A foam pad, 110 × 150 mm with a 42 × 42 mm hatch in its middle, has to be held up against a foil heater under a 100 °C plate. This part squeezes it and pushes back against its 40 kPa, about 590 N. From the pad's middle, y back, M3 screws come through 6 mm round spacers at (±60, ±45). A cut-out 32 mm wide and a sensor hang down through the hatch, between y −17 and 16. The heater's leads leave at (−25, −83) and must be tied down at (−25, −102); two thin cables are tied at (±60, −66). Pillars 8.1 mm round stand at (±74.3, −62) and (±74.3, 75). Spilled liquid doesn't get here. The yearly number is 1,500.

The job is bending: the pad pushes between two rows of screws 120 mm apart. Half the load, 295 N, acts about 30.5 mm inside each row, which gives 9,000 N mm at the middle. The hatch leaves 108 mm of width there, so 3 mm sheet sees 9,000 / (108 × 3² / 6) = 56 MPa. That is comfortable for 5052-H32. At 2 mm the bow would be 3.4 times as large and the pad would press unevenly.

The sheet is 136 × 150 mm. That puts 8 mm of metal outside the screw centres and still clears the pillars. The hatch matches the pad's. A tongue 18 mm wide runs forward to y −110 so that the heater leads are tied before they can pull on the foil. Pairs of 7 × 3 mm slots take the cable ties.

All of it is flat, so it is laser cut and tumbled to take off sharp edges near the wires. Bare aluminium also radiates little heat downwards.

The part in CadQuery (millimetres):

```python
"""Clamp plate."""

import cadquery as cq


def pairs(*spots):
    """Each spot and its mirror image across the middle."""
    return [(side * x, y) for x, y in spots for side in (-1, 1)]


FOIL_L = 150
HATCH = 42
CLAMP_W = 136
CLAMP_T = 3
CLAMP_SCREWS, CLAMP_TIES = pairs((60, -45), (60, 45)), pairs((60, -66))
LEAD_X, LEAD_TIE_Y = -25, -102


def make_layer(width, thickness):
    """A sheet as long as the pad, with a hatch for the cut-out and the sensor."""
    sheet = cq.Workplane("XY").rect(width, FOIL_L).extrude(thickness).edges("|Z").fillet(4)
    hatch = cq.Workplane("XY").rect(HATCH, HATCH).extrude(thickness).edges("|Z").fillet(4)
    return sheet.cut(hatch)


# the tongue that the foil's leads are tied to
tongue = (
    cq.Workplane("XY")
    .center(LEAD_X, LEAD_TIE_Y - 8 + 45 / 2)
    .rect(18, 45)
    .extrude(CLAMP_T)
    .edges("|Z")
    .fillet(4)
)

screw_holes = cq.Workplane("XY").pushPoints(CLAMP_SCREWS).circle(1.7).extrude(CLAMP_T)
tie_slots = (
    cq.Workplane("XY")
    .pushPoints([
        (x + side * CLAMP_T, y)
        for x, y in CLAMP_TIES + [(LEAD_X, LEAD_TIE_Y)]
        for side in (-1, 1)
    ])
    .slot2D(7, CLAMP_T, 90)
    .extrude(CLAMP_T)
)

plate = make_layer(CLAMP_W, CLAMP_T).union(tongue).cut(screw_holes).cut(tie_slots)

result = plate
```
